A robot carries a wire feeder whose frame is at welding voltage, up to 113 V peak. The arm below is earthed. Design what goes between them.

Plan positions in mm from the first arm thread:
- arm shelf: flat, about -34 to 59 by -8 to 53, with M6 threads at (0, 0), (34, 0), (0, 40) and (34, 40);
- feeder foot: -32 to 72 by -16 to 50, 8 mm thick, with M6 x 20 screws from above at (-22, 24), (62, 24), (-22, 42) and (62, 42);
- the foot's underside must be 18 mm above the shelf.

Between live and earthed metal, screws included, keep at least 4 mm through air and 6 mm along any surface. The feeder weighs 4 kg; allow 3 g from the arm's motion, 120 N in any direction, about 80 mm above the foot and, in plan, about 17 mm outside its edge at -16. Spatter, dust and warm metal nearby. Quantity: 400 a year.

The pad insulates and carries load, near spatter. Phenolic laminate doesn't melt, holds a thread and keeps its thickness under a screw head. It is milled from 18 mm stock, the height the feeder needs.

Two separate sets of screws keep the voltages apart. The arm's four screws sit in counterbores 13 mm wide and 10 mm deep. A washer and button head take up 4.9 mm, leaving 5.1 mm of air below the live foot and 8.4 mm along the wall above the washer. Under the heads, 8 mm of laminate carries the clamping force.

The feeder's screws go 12 mm into blind M6 threads. The holes stop 2.5 mm above the underside, so no live screw can reach the shelf.

In plan it is 104 x 74 mm with 5 mm corners: flush with the foot on three sides and 8 mm longer on the fourth. The 120 N load acts 88 mm above the pad and 83 mm in plan from the foot's far edge, a lever of up to 121 mm: 14.5 N m of tipping. The feeder's screws stand 8 and 26 mm from that edge, so the worst two pull with about 255 N each, which M6 threads hold easily with 12 mm of screw in the laminate.

The model, in build123d:

```python
"""Feeder pad. The first arm thread, the brief's datum, is at x = 36, y = 0; the arm shelf is at z = 105."""

import math
from typing import NamedTuple
from build123d import *

Z = Vector(0, 0, 1)
CUT = Mode.SUBTRACT


class Round(NamedTuple):
    """A circle that an outline wraps."""
    x: float
    y: float
    r: float


class Holes(NamedTuple):
    """Like holes. The points are the mouths, or the seats of the heads; way points out of the metal."""
    points: list
    way: Vector
    d: float
    depth: float
    pitch: float = 0  # tapped if given
    sink: tuple = ()  # counterbore or spot face: diameter, height
    through: bool = True
    lie: Vector | None = None  # dowel slots along this, if given


def tapped(points, way, m, depth, through=False, sink=(), pitch=0):
    return Holes([Vector(p) for p in points], way, m, depth, pitch or PITCH[m], sink, through)


def clear(points, way, m, depth, sunk=0):
    return Holes([Vector(p) for p in points], way, CLEARANCE[m], depth, 0, (HEAD[m] + 1, sunk) if sunk else ())


def under(holes, m, depth, through=False):
    """The threads that the screws through these holes go into."""
    return tapped([p - holes.way * holes.depth for p in holes.points], holes.way, m, depth, through)


PITCH = {2.5: 0.45, 3: 0.5, 4: 0.7, 5: 0.8, 6: 1, 8: 1.25, 10: 1.5, 12: 1.75}
CLEARANCE = {2.5: 2.9, 3: 3.4, 4: 4.5, 5: 5.5, 6: 6.6, 8: 9, 10: 11, 12: 13}
HEAD = {2.5: 4.5, 3: 5.5, 4: 7, 5: 8.5, 6: 10, 8: 13, 10: 16}
SHELF_Z = 105
FEEDER_Z = 123
FEEDER_PAD = [(4, -24, 5), (108, -24, 5), (108, 50, 5), (4, 50, 5)]
FEEDER_PAD_HOLES = clear([(x, y, SHELF_Z + 8) for x in (36, 70) for y in (0, 40)], Z, 6, 8)._replace(sink=(13, 10))
FEEDER_HOLES = clear([(x, y, FEEDER_Z + 8) for x in (14, 98) for y in (24, 42)], Z, 6, 8)
FEEDER_THREADS = under(FEEDER_HOLES, 6, 13.5)


def level(z):
    return Plane.XY.offset(z)


def outline(corners, inset=0):
    """A face through corners (x, y) or (x, y, radius) and round Rounds, drawn in by inset."""
    if sum(a[0] * b[1] - a[1] * b[0] for a, b in zip(corners, [*corners[1:], corners[0]])) < 0:
        corners = corners[::-1]
    wrap = [c.r if isinstance(c, Round) else 0 for c in corners]
    spots, ways, turns = [Vector(*c[:2]) for c in corners], [], []
    for k in range(len(corners)):
        run = spots[k] - spots[k - 1]
        ways.append(run.normalized().rotate(Axis.Z, math.degrees(math.asin((wrap[k - 1] - wrap[k]) / run.length))))
    for corner, spot, r, a, b in zip(corners, spots, wrap, ways, [*ways[1:], ways[0]]):
        if r:
            turns.append((spot + a.cross(Z) * (r - inset), a, spot + b.cross(Z) * (r - inset)))
            continue
        angle = math.atan2(a.cross(b).Z, a.dot(b))
        spot -= (a + b).cross(Z) * inset / (1 + a.dot(b))
        reach = max(corner[2] - inset * math.copysign(1, angle), min(corner[2], 3)) * math.tan(abs(angle) / 2) if len(corner) > 2 else 0
        turns.append((spot - a * reach, a, spot + b * reach))
    edges = []
    for k, (start, way, stop) in enumerate(turns):
        edges.append(Edge.make_line(turns[k - 1][2], start))
        if (stop - start).length > 1e-6:
            edges.append(Edge.make_tangent_arc(start, way, stop))
    return Face(Wire(edges))


def upright(face, z0, z1, mode=Mode.ADD):
    extrude(level(z0) * face, z1 - z0, dir=Z, mode=mode)


def rod(d, at, way, length):
    return Solid.make_cylinder(d / 2, length, Plane(origin=at, z_dir=way))


def drill(*patterns):
    tools = []
    for h in patterns:
        for p in h.points:
            tools.append(rod(h.d, p + h.way * 0.3, -h.way, h.depth + 0.3))
            if h.pitch and not h.through:
                tools.append(rod(round(h.d - h.pitch + 0.01, 1), p, -h.way, h.depth + 2 * h.pitch))
            if h.sink:
                tools.append(rod(h.sink[0], p, h.way, h.sink[1]))
    add(tools, mode=CUT)


with BuildPart() as pad:
    upright(outline(FEEDER_PAD), SHELF_Z, FEEDER_Z)
    drill(FEEDER_PAD_HOLES, FEEDER_THREADS)

result = pad.part
```
